- Job: one of six equal arms, 60 degrees apart, that carry load and torque between the hub and rim of a tiller's steel lug wheel.
- Inner neighbour: a mild steel hub plate, 8 mm thick and 150 mm across. Its rim is notched to suit the arm, and each notch floor is 68.5 mm from the axle line. A flange clamps on either face of the plate, so the arm must not stand proud of it.
- Outer neighbour: a mild steel hoop, 19 mm wide, inside radius 174 mm, centred on the plate's middle plane. Its radius varies by a few tenths of a millimetre.
- Worst load on one arm, at the plate's rim: 34 N m bending along the axle, 19 N m bending in the wheel's plane, and 1,000 N end load, all together.
- Mud must pass between the arms.
- Needed: 18,000 a year, at the lowest cost per piece.

Bending along the axle governs, and the plate's faces cap the thickness at 8 mm. I use all of it and find the strength in the width.

In 25 x 8 mm flat bar the axle-wise bending gives 34,000 / 267 = 127 MPa, the in-plane bending 23 MPa and the end load 5 MPa. The total of 155 MPa is under the 235 MPa yield of S235. A 6 mm bar would reach about 260 MPa.

The piece is a plain length of stock bar with square ends, welded at both. At 18,000 a year it is cropped in a press against a stop, one a stroke, with no scrap between pieces, then tumbled to remove burrs.

At 104 mm long, its outer corners touch the hoop and the centre of the end stands 0.45 mm off, which a weld fills easily. The inner end then stops 1 mm short of the notch floor. That gap takes up variation in the hoop and in the cropped length.

CAD program (FreeCAD, mm):

```python
"""Spoke. Along x from its inner end."""

import FreeCAD as App
import Part
from FreeCAD import Vector

SPOKE_W = 25  # width
SPOKE_T = 8  # takes the side load
SPOKE_L = 104

result = Part.makeBox(SPOKE_L, SPOKE_W, SPOKE_T, Vector(0, -SPOKE_W / 2, -SPOKE_T / 2))
Part.show(result)
```
